This part joins a robot arm's gripper to its right forearm and to the link that keeps the gripper level. Use the wrist axis as datum.

The gripper's frame is two level 3 mm plates, 2.5 mm apart, with the axis midway between them. Four screws clamp them onto the 2.5 mm thick tabs of a servo, which must stay tight. Each plate's side edge has a notch 15.3 mm long and 3.15 mm deep, centred 1.5 mm ahead of the axis; the lower plate also hooks round its front end. Hold your part there without extra screws.

The forearm swings on its outer face about an M3 screw at the datum. The link pivots on the same face, 9.5 mm ahead and 17 mm above, also on an M3 screw, and pulls with up to 3.2 N. Your part holds both. Classroom use; 3,000 a year, no tooling.

The two plates can do the holding. A block 15 mm long and 8.5 mm high fills both notches and the gap between them. Wings, 22 mm overall, lie in the gap and stop it sliding up or down; the lower plate's hook stops it sideways. The wings are 2.3 mm high, not 2.5, so the plates still clamp the servo's tabs.

Laser-cut 3 mm acrylic fits the notches. Both screws cut their own threads in 2.6 mm holes. That wedges the acrylic apart, so a 12 mm round boss surrounds the wrist hole, standing 1.75 mm proud below the block; above, it merges into the mast.

The mast rises from the full 15 mm of the block and tapers to 7.5 mm at the link's pivot, following the pull down into the notches. Only 3.75 mm is left around the centre of that upper hole, so its screw must not be forced.

The model, in CadQuery:

```python
"""Mast lug, drawn flat: Z is the wrist axis, -X points ahead and Y up."""

import cadquery as cq

T = 3
M3 = 3
PILOT = 2.6  # a plain M3 screw cuts its own shallow thread, whose friction locks it
PILOT_EDGE = 2 * M3  # from a pilot's centre to the edge, where there is room: the screw wedges the acrylic apart
TAB_T = 2.5
LINK_W = 7.5
FRONT_OFFSET = cq.Vector(-9.5, 17)  # from the wrist axis to the link's pivot
WRIST_BACK = 1.5  # of the wrist axis behind the middle of the servo
LUG_W = 2 * (PILOT_EDGE + WRIST_BACK)
LUG_WINGS, WING_T = 22, 2.3  # the wings are lower than the tabs, so that the plates bear on the servo


def lug():
    """A block for the notches of the two plates, with wings that are trapped between them."""
    middle = cq.Workplane("XY", origin=(-WRIST_BACK, 0, 0))
    block = middle.rect(LUG_W, TAB_T + 2 * T).extrude(T)
    wings = middle.rect(LUG_WINGS, WING_T).extrude(T)
    boss = cq.Workplane("XY").circle(PILOT_EDGE).extrude(T)  # a boss round the wrist screw, behind the forearm's end
    return block.union(wings).union(boss)


root = cq.Vector(-WRIST_BACK, TAB_T / 2 + T)
along = (FRONT_OFFSET - root).normalized() * (LINK_W / 2)
across = along.cross(cq.Vector(0, 0, 1))
corner = FRONT_OFFSET + across
arm = (
    cq.Workplane("XY")
    .moveTo(root.x - LUG_W / 2, root.y)
    .lineTo(root.x + LUG_W / 2, root.y)
    .lineTo(corner.x, corner.y)
    .threePointArc(FRONT_OFFSET + along, FRONT_OFFSET - across)
    .close()
    .extrude(T)
)
holes = (
    cq.Workplane("XY")
    .pushPoints([(0, 0), (FRONT_OFFSET.x, FRONT_OFFSET.y)])
    .circle(PILOT / 2)
    .extrude(T)
)

result = lug().union(arm).cut(holes)
```
